A boom's 70 mm lift pin must not turn in its fork, or the fork's bore wears; its 84 mm head, 8 mm thick, lies on a steel lug of 100 mm radius and has a flat 36 mm from the pin's axis, about 43 mm long. The pin sits dry in the lug and turns in greased bushes, so only creep is left to stop. The same piece, 180 a year in all, is to catch a hood door's latch: it stands on a 20 mm thick steel skirt, in the 10 mm between door and tongue, and the 20 mm wide tongue ends 46 mm above the skirt. In front of the piece, 44 mm above the skirt, the tip of a latch screw stands 1 mm out of the door's inner face.

Two small jobs can share one plain rectangle, 50 × 60 × 8, cut from S355 plate and welded on. At the pin, the 60 side stands 0.3 from the flat and covers all 43 of it, so the head turns less than a degree before its corner touches. The thickness equals the head's, so nothing stands proud of it. The far corners lie 91 from the pin's axis, inside the lug's 100 radius, which leaves an edge for the weld.

As a catch it stands on its 50 side. It is then 60 high and overlaps the tongue by 14. Its 8 mm fits the 10 mm space with 2 to spare, but only 1 at the screw's tip, for paint and a door that hangs a little out of line. It needs no holes, and either face may look out. But it must not stand on its 60 side: it would then be 50 high and overlap the tongue by only 4.

CAD program (build123d, mm):

```python
"""Stop block."""

import functools
import math
from collections import namedtuple
from build123d import *

Z = Vector(0, 0, 1)
S355 = "structural steel S355"
ORANGE = "#e8681c paint"
PIN_HEAD = 8
STOP_BLOCK_W = 50
STOP_BLOCK_L = 60
pieces = {}


def title(make):
    """A piece's name: make_boom_tube gives "Boom tube"."""
    return make.__name__.removeprefix("make_").replace("_", " ").capitalize()


def listed(**entry):
    def enter(make):
        pieces[title(make)] = entry if "bought" in entry else {"folder": make.__name__.removeprefix("make_"), **entry}
        return functools.cache(make)

    return enter


def made(material, finish, **more):
    return listed(material=material, finish=finish, **more)


def box(x0, x1, y0, y1, r=0):
    return [(x0, y0, r), (x1, y0, r), (x1, y1, r), (x0, y1, r)]


def oblong(length, width, r=0):
    return box(-length / 2, length / 2, -width / 2, width / 2, r)


Eye = namedtuple("Eye", "x y r")


def course(corners, closed=True):
    """Lines and arcs through corners: (x, y), (x, y, fillet radius), or an Eye that is passed anticlockwise."""
    rounds = []
    for k, corner in enumerate(corners):
        here, r = Vector(corner[:2]), corner[2] if len(corner) > 2 else 0
        if r and not isinstance(corner, Eye):
            back, ahead = ((Vector(corners[n % len(corners)][:2]) - here).normalized() for n in (k - 1, k + 1))
            here += (back + ahead).normalized() * r / math.sqrt((1 - back.dot(ahead)) / 2)
            r = math.copysign(r, ahead.cross(back).Z)
        rounds.append((here, r))
    runs = []
    for (a, ra), (b, rb) in zip(rounds, rounds[1:] + rounds[:closed]):
        way = (b - a).normalized().rotate(Axis.Z, math.degrees(math.asin((ra - rb) / (b - a).length)))
        runs.append((a + way.cross(Z) * ra, b + way.cross(Z) * rb, way, rb))
    edges = []
    for (start, end, way, r), following in zip(runs, runs[1:] + runs[:1]):
        edges.append(Edge.make_line(start, end))
        if r:
            edges.append(Edge.make_tangent_arc(end, way, following[0]))
    return edges


def outline(corners):
    face = Face(Wire(course(corners)))
    return face if face.normal_at().Z > 0 else -face


def plate(t, corners, bores=(), windows=()):
    """A flat piece about z = 0: its outline (or a disc's diameter), round holes (x, y, d) and windows."""
    with BuildPart() as part:
        with BuildSketch(Plane.XY.offset(-t / 2)):
            if isinstance(corners, list):
                add(outline(corners))
            else:
                Circle(corners / 2)
            for size in {d for _, _, d in bores}:
                with Locations([(x, y) for x, y, d in bores if d == size]):
                    Circle(size / 2, mode=Mode.SUBTRACT)
            if windows:
                add([outline(window) for window in windows], mode=Mode.SUBTRACT)
        extrude(amount=t)
    return part.part


@made(S355, ORANGE)
def make_stop_block():
    """Beside a lift pin's flat, or as the catch of a hood door's latch."""
    return plate(PIN_HEAD, oblong(STOP_BLOCK_W, STOP_BLOCK_L))


result = make_stop_block()
```
